At each end of its stroke, an air piston in a 20 mm bore must be stopped softly by a ring on its face. Heights are from that face.

- Energy: 0.2 J a blow, with up to 314 N of air force still pushing.
- The piston has a neck 13 mm in diameter and 0.8 mm high, then a lip 14.4 mm in diameter up to 1.4 mm. The ring must stay on by itself and go on by hand.
- The lip is metal and must not strike in normal use.
- The ring lands on a flat aluminium face that is solid from 12.6 to 18.4 mm in diameter.
- When the piston rests there, air must still get across the ring to the whole piston face.
- Dry or lightly greased, filtered air, two shifts a day.

Each cylinder takes two, so 10,000 are needed a year.

Polyurethane of about 93 Shore A is stiff enough to stop the blow in a short way and stretches enough to snap over the lip. At 10,000 a year it is injection moulded.

The ring is 18.4 mm outside and 2.7 mm thick. A 0.7 mm inner rim of 13 mm bore sits in the piston's neck; above it a 14.8 mm recess clears the lip. The landing face is 83 mm². With a modulus of 40 N/mm² the stiffness is 40 x 83 / 2.7 = 1,230 N/mm. A 0.2 J blow with 314 N behind it then presses the ring in by 0.88 mm, and the lip lies 1.3 mm below the ring's face.

Three radial grooves, 2 mm wide and 0.6 mm deep, let the air across. At rest, 314 N squeezes the ring by only 0.26 mm, so they stay open. All recesses face one way, and the mould opens straight.

The model, in FreeCAD:

```python
"""Cushion."""

import FreeCAD as App
import Part
from FreeCAD import Vector

NECK_D = 13
CUSHION_D, CUSHION_T = 18.4, 2.7
CUSHION_RECESS_D, CUSHION_RIM = 14.8, 0.7
VENT_W, VENT_DEPTH, VENT_COUNT = 2, 0.6, 3  # let air across a seated cushion

cushion = Part.makeCylinder(CUSHION_D / 2, CUSHION_T)
cushion = cushion.cut(Part.makeCylinder(NECK_D / 2, CUSHION_T))
cushion = cushion.cut(
    Part.makeCylinder(CUSHION_RECESS_D / 2, CUSHION_T - CUSHION_RIM, Vector(0, 0, CUSHION_RIM))
)

vent = Part.makeBox(
    CUSHION_D / 2, VENT_W, VENT_DEPTH,
    Vector(CUSHION_D / 4, -VENT_W / 2, CUSHION_T - VENT_DEPTH),
)
for i in range(VENT_COUNT):
    cushion = cushion.cut(vent.rotated(Vector(0, 0, 0), Vector(0, 0, 1), i * 360 / VENT_COUNT))

result = cushion.removeSplitter()
Part.show(result)
```
